When a 10 kV fuse blows, a striker in its end lifts a flap on a square shaft. This lever on the same shaft pushes up a link, which trips the switch.

- Shaft: 16 mm square. The lever must not slip or work loose on it.
- The strikers act 288 mm from the shaft's axis. Each pushes 80 N and rises 30 mm, and all three may fire together.
- The link's lower pivot lies level with the shaft's axis, 61 mm away on the strikers' side. It is a shoulder screw with an M5 thread, 5 mm long.
- The link runs 0.5 mm in front of the lever.
- Tripping takes about 133 N at the link, an estimate.
- It may wait for years in a damp, dusty room, then must work first time.
- One per substation, 300 a year.

One striker must be enough to trip. Through this lever it lifts the link with 80 x 288 / 61 = 378 N, nearly three times the estimated need. The lever points to the same side as the strikers, so a rising flap pushes the link up without any reversing part.

Strength is set by all three strikers at once: 1.13 kN at the link. At the edge of the square hole, 53 mm from the pivot, the 5 mm plate keeps 14 of its 30 mm height. That gives 1130 x 53 / 634 = 94 MPa, well within S235. Toward the tip the bending fades, so the lever tapers to 18 mm.

The hole is 16.1 mm square, so it slides over the bar and sets the lever's angle by itself. A weld then takes out the play. The 5 mm plate also gives the pivot screw its full thread.

The outline and the square are laser-cut in one go. Zinc plating comes after welding, so that the joint is covered too.

CAD program (CadQuery, mm):

```python
"""Trip lever."""

import cadquery as cq

MECHANISM_Y = 40
END_PLAY = 0.5
LEVER_T = 5
ROCKER_X = 137
ROCKER_TAIL = 30
TRIP_SHAFT_AT = (228, -232)
TRIP_BAR = 16

TRIP_LINK_X = ROCKER_X + ROCKER_TAIL
TRIP_LEVER_L = TRIP_SHAFT_AT[0] - TRIP_LINK_X

plane = cq.Plane.named("XZ", origin=(0, MECHANISM_Y - END_PLAY, 0))

half = [(15, 15), (-15, 15), (-TRIP_LEVER_L - 9, 9)]
lever = (
    cq.Workplane(plane)
    .polyline(half + [(x, -z) for x, z in half[::-1]])
    .close()
    .extrude(LEVER_T)
    .edges("|Y")
    .fillet(6)
)
openings = (
    cq.Workplane(plane)
    .rect(TRIP_BAR + 0.1, TRIP_BAR + 0.1)
    .moveTo(-TRIP_LEVER_L, 0)
    .circle(5 / 2)
    .extrude(LEVER_T)
)

result = lever.cut(openings)
```
